Please design the foot of a swivelling upright, which must also let the upright be locked at 0, 20 and 40 degrees each way. Everything is measured from the swivel's axis. The upright is a 60 mm square tube with a 4 mm wall and stands on top. Below is the 60 mm round flange of a bearing sleeve, whose 51.6 mm body rises through this piece into the tube. An 8 mm spring pin on the fixed arm, 52 mm from the axis, comes up from below and reaches 7 mm above the flange's top face. The load bends the upright with 220 N m, and a fitter can twist it with 55 N m against the pin. Stay within a 70 mm radius. One on each trolley, 20 a year.

The whole end of the tube should stand on steel, so the foot is a plate with a 52 mm hole for the sleeve. It reaches 35 mm from the axis on each side, which leaves a 5 mm ledge round the tube for a 3 mm fillet weld. The 220 N m then enters all four walls, at about 15 MPa in the plain tube.

One side grows into a sector with five 8.5 mm holes, 20 degrees apart on a 52 mm radius. The sector ends at 62 mm, 10 mm outside the hole centres. The half millimetre of play at the pin is about half a degree at the head.

6 mm of S355 lets the pin pass right through by 1 mm. 55 N m puts 1.06 kN on it, or 22 MPa in the hole. Outline and holes come from one laser cut, so the angles between the holes need no setting. The plate can still turn on the round sleeve, so it is set square to the tube, with an even ledge, before it is welded.

The model, in build123d:

```python
"""Index plate. The upright's square foot, about the swivel's axis: the whole end of the tube stands on it, and it is welded all round to the tube above and to the sleeve's flange below.
The index pin enters one of the holes in its sector."""

import math
from build123d import *

WELD_PLAY = 0.4  # play of a piece that is welded into a hole
TUBE_R = 6
SQUARE, SQUARE_WALL = 60, 4  # the upright's tube
SOCKET_D = SQUARE - 2 * SQUARE_WALL - WELD_PLAY  # the upright's inner seam is dressed for it
INDEX_R, INDEX_STEP, INDEX_HOLES, INDEX_HOLE, INDEX_LAND, INDEX_T = 52, 20, 5, 8.5, 10, 6  # the upright's lock, on its +Y side
INDEX_LEDGE = 5  # the index plate is the upright's foot, and stands so far out all round it, for a 3 mm fillet


def turned(point, angle):
    """A point of a plane, turned about its origin."""
    c, s = math.cos(math.radians(angle)), math.sin(math.radians(angle))
    return point[0] * c - point[1] * s, point[0] * s + point[1] * c


def tangent(point, r):
    """Where a line from the point touches a circle about the origin, anticlockwise of the point."""
    return turned((r, 0), math.degrees(math.atan2(point[1], point[0]) + math.acos(r / math.hypot(*point))))


last, half = 90 - INDEX_STEP * (INDEX_HOLES - 1) / 2, SQUARE / 2 + INDEX_LEDGE
end, crest, root = turned((INDEX_R, 0), last), turned((INDEX_R + INDEX_LAND, 0), last), (half, 0)
x, y = (a + b for a, b in zip(end, tangent((root[0] - end[0], root[1] - end[1]), INDEX_LAND)))
with BuildPart() as plate:
    with BuildSketch() as outline:
        with BuildLine():
            Polyline((0, -half), (half, -half), root, (x, y))
            RadiusArc((x, y), crest, -INDEX_LAND)
            mirror(about=Plane.YZ)
            ThreePointArc(crest, (0, INDEX_R + INDEX_LAND), (-crest[0], crest[1]))
        make_face()
        fillet(outline.vertices().group_by(Axis.Y)[0], TUBE_R + INDEX_LEDGE)
    extrude(amount=INDEX_T)
    Hole((SOCKET_D + WELD_PLAY) / 2)
    with PolarLocations(INDEX_R, INDEX_HOLES, last, INDEX_STEP * INDEX_HOLES):
        Hole(INDEX_HOLE / 2)

result = plate.part
```
